If a wearer's arm slips out of our spring-loaded arm support, the metal link can swing up with as much as 0.8 J. Its free end needs something soft, in case it meets a face or a hand.

Take the link's end face and top face as datums. The link is 32 mm wide, and its end face is 14 mm tall, measured down from the top face. The end is open: the upper 7 mm is a flat box with a 1.3 mm roof and floor and 2 mm sides, and below it stand two 3 mm flanges, 26 mm apart. The upper side leads as it swings.

A stretch cloth cover goes over everything. It leaves 14 mm ahead of the end face. Above the top face it leaves 13 mm at a point 30 mm back from the end, and 8 mm at 7 mm back. Its corners are rounded. Nothing else touches this area. We need 400 a year, and they must stay on through daily use.

The blow can land on the end or on the upper edge, so one piece of foam wraps both. It is as wide as the link, 32 mm: at 20 mm it would leave 6 mm of metal edge bare on each side. It covers the last 45 mm of the top, 10 mm thick at the back.

The open end would hardly back the foam, so the arm link's designer is asked for a 1 mm aluminium plate, 32 x 14 mm, glued over it. The foam ahead of the plate is 10 mm thick, and so starts 1 mm and ends 11 mm ahead of the end face. If it yields 7 mm, 0.8 J is stopped with an average of 0.8 / 0.007 = 114 N. Without the plate, neither figure can be counted on. Over the plate's upper edge only about 4.4 mm is left, so the grade has to be settled by test.

The shape is the same all the way across, so it is cut flat as an L-shaped profile from 32 mm sheet. No mould is needed, and the inner corner seats on the plate's upper edge. The glue holds on the top face, over 45 x 32 = 1440 mm², and on the plate, over 32 x 14 = 448 mm². The plate itself finds only the metal edges of the link's open end, 32 x 7 - 28 x 4.4 + 2 x 3 x 7 = 143 mm², but the pad that is glued over the top helps to hold it.

Toward the tip the upper face slopes down and the front corner is rounded to 8 mm, to stay inside the cover where it closes. The rear and lower corners have 3 mm radii, so that the cloth slides over them.

Along its upper side edges the pad presses up to about 2 mm into the cover, which stretches that far.

CAD program (FreeCAD, mm):

```python
"""Tip pad.

The origin is on the link's hinge axis, not at the end face: x runs along the link to its end face at 275,
y up to its top face at 25, and z across the link from its middle.
"""

import math

import FreeCAD as App
import Part
from FreeCAD import Vector

LINK_TOP = 25
LINK_WAIST = 11
LINK_LENGTH = 275
TIP_PAD, TIP_PAD_WIDTH, TIP_PAD_LENGTH = 10, 32, 45
TIP_PLATE = 1  # the aluminium plate over the link's open end, which backs the foam


def outline(corners):
    """A face through corners (x, y) or (x, y, radius)."""
    points = [Vector(corner[0], corner[1], 0) for corner in corners]
    bends = []  # the points where each corner starts and ends, with the middle of its arc between them
    for i, (x, y, *radius) in enumerate(corners):
        point = points[i]
        if radius:
            r = radius[0]
            back_along = (points[i - 1] - point).normalize()
            onward = (points[(i + 1) % len(points)] - point).normalize()
            half = back_along.getAngle(onward) / 2
            setback = r / math.tan(half)
            middle = point + (back_along + onward).normalize() * (r / math.sin(half) - r)
            bends.append([point + back_along * setback, middle, point + onward * setback])
        else:
            bends.append([point])
    edges = []
    for i, bend in enumerate(bends):
        edges.append(Part.LineSegment(bends[i - 1][-1], bend[0]).toShape())
        if len(bend) == 3:
            edges.append(Part.Arc(*bend).toShape())
    return Part.Face(Part.Wire(edges))


back, end, front = LINK_LENGTH - TIP_PAD_LENGTH, LINK_LENGTH + TIP_PLATE, LINK_LENGTH + TIP_PLATE + TIP_PAD
# foam over the top and the end of the link, inside the sleeve
profile = outline([(back, LINK_TOP), (end, LINK_TOP), (end, LINK_WAIST), (front, LINK_WAIST, 3), (front, LINK_TOP + 2, 8), (LINK_LENGTH - 20, LINK_TOP + TIP_PAD, 30), (back, LINK_TOP + TIP_PAD, 3)])
profile.translate(Vector(0, 0, -TIP_PAD_WIDTH / 2))
pad = profile.extrude(Vector(0, 0, TIP_PAD_WIDTH))

result = pad
Part.show(result)
```
